This part carries a 10 W lamp on the front of a 70 mm thruster pod, 30 m under water. Take x forward from the pod tube's front seam. The tube ends in a nose, 64.45 mm then 62.85 mm in diameter and 17.5 mm long, with an O-ring at x = 11.25, half of a 2 mm groove for a locking cord at x = 4.5, and a notch at the top of its end for a 3 mm pin on 29.3 mm radius. At the nose's root a 67 mm shoulder, with a 1.5 mm O-ring round it to fill the seam, stops the part at x = 1.2. The lamp must go on without turning, as its lead is already plugged in. In front, a clear dome with an M60 x 1.5 thread and a 61 mm seal bore meets the part at x = 25. The LED has a 20 mm metal base on a 1 mm thermal pad, and leads 8.5 mm off centre; a 46 mm reflector with two M3 threads 28 mm apart presses it down.

Ten watts must leave through this part, so it is aluminium with water all round it. The LED presses on a solid floor 8 mm thick. The pad, squeezed to 0.8 mm, costs 0.0008/(3 x 0.000314) = 0.85 K/W for a 3 W/m K grade, about 9 K, and the rest of the path is metal.

All the sealing faces are round, so I turn it. The rear is a plain 63 mm bore with a 64.6 mm mouth. It pushes straight on, and the O-ring meets a slope first. A 3 mm pin, pressed 5 mm into the floor, enters the tube's notch. The cord goes in through a slot underneath; its groove leaves 1.7 mm of wall, enough since the water pushes the lamp on.

In front the dome screws onto an M60 thread, with an O-ring on a 60.9 mm land behind it. The reflector's screws pass through the floor from behind. A 4 mm hole takes the lead, potted there so that no pull reaches the LED. It is anodised, then painted outside.

The part in CadQuery (millimetres):

```python
"""Lamp collar."""

import cadquery as cq

SIDES = (-1, 1)  # starboard, port
CLEARANCE = {3: 3.4, 4: 4.5, 5: 5.5, 6: 6.6}  # ISO 273 medium
THIN_SEAM = 1.2
CORD_GROOVE = 2
CORD_SLOT = (12, 2.5)
POD_D = 70
COLLAR_L = 25
NOSE_CORD = 4.5
NOSE_STEP = 6.5
COLLAR_SEAT, COLLAR_MOUTH, COLLAR_FLOOR, LAMP_SCREWED = 63, 64.6, 8, (7, 14)
DOWEL_R = 29.3
DOWEL_SINK = 5
DOWEL_HOLE = 2.98
LAMP_SEAT = 61
LAMP_THREAD = 60
LED_X = 26
LED_LEAD = 8.5
LED_HOLE = 4
REFLECTOR_SCREWS = 14
POD_R = POD_D / 2
FLOOR_X = LED_X - COLLAR_FLOOR
REFLECTOR_HOLES = [(s * REFLECTOR_SCREWS, 0) for s in SIDES]
COLLAR_FEED = (NOSE_CORD, CORD_SLOT[0] / 2 - 1, -POD_R)


def half_section(*points):
    """The half section of a turned piece: (place along the axis, diameter), clockwise."""
    return cq.Workplane("XY").polyline([(x, d / 2) for x, d in points]).close()


def groove(start, width, d, root):
    return [(start, d), (start, root), (start + width, root), (start + width, d)]


def stepped_seat(end, way, mouth, step, d, depth):
    """A wide mouth over the cord's groove and slot, a 15 degree lead-in, and the seal seat behind it."""
    return [(end, mouth), (end + way * step, mouth), (end + way * (step + 1.9 * (mouth - d)), d), (end + way * depth, d)]


def drilled(d, depth):
    """The room of a blind hole under z = 0, with the drill's point."""
    return (
        cq.Workplane("XZ")
        .polyline([(0, -depth - 0.3 * d), (d / 2, -depth), (d / 2, 0), (0, 0)])
        .close()
        .revolve(360, (0, 0, 0), (0, 1, 0))
    )


seal, front = LAMP_SEAT - 0.1, COLLAR_L + LAMP_SCREWED[1]
collar = half_section(
    (THIN_SEAM, COLLAR_MOUTH + 0.6), (THIN_SEAM, POD_D),
    (COLLAR_L - 0.5, POD_D), (COLLAR_L, POD_D - 1), (COLLAR_L, seal), *groove(COLLAR_L + 2, 2.5, seal, LAMP_SEAT - 3.2),
    (COLLAR_L + 6, seal), *groove(COLLAR_L + 6, 2.5, LAMP_THREAD, LAMP_THREAD - 2.4)[1:], (front - 1, LAMP_THREAD), (front, LAMP_THREAD - 2),
    (front, 53), (LED_X, 53), (LED_X, 0), (FLOOR_X, 0), *stepped_seat(0, 1, COLLAR_MOUTH, NOSE_STEP, COLLAR_SEAT, FLOOR_X)[:0:-1],
    *groove(NOSE_CORD - CORD_GROOVE / 2, CORD_GROOVE, COLLAR_MOUTH, COLLAR_MOUTH + CORD_GROOVE)[::-1], (THIN_SEAM + 0.3, COLLAR_MOUTH),
).revolve(360, (0, 0, 0), (1, 0, 0))

collar = (
    collar.copyWorkplane(cq.Workplane("YZ", origin=(LED_X, 0, 0)))
    .pushPoints(REFLECTOR_HOLES)
    .hole(CLEARANCE[3])
    .pushPoints([(0, LED_LEAD)])
    .hole(LED_HOLE)
)

dowel = drilled(DOWEL_HOLE, DOWEL_SINK).rotate((0, 0, 0), (0, 1, 0), -90).translate((FLOOR_X, 0, DOWEL_R))
collar = collar.cut(dowel)

# the cord is fed in underneath
feed = cq.Workplane("XY", origin=COLLAR_FEED).slot2D(sum(CORD_SLOT), CORD_SLOT[1], 90).extrude(6)
collar = collar.cut(feed)

result = collar
```
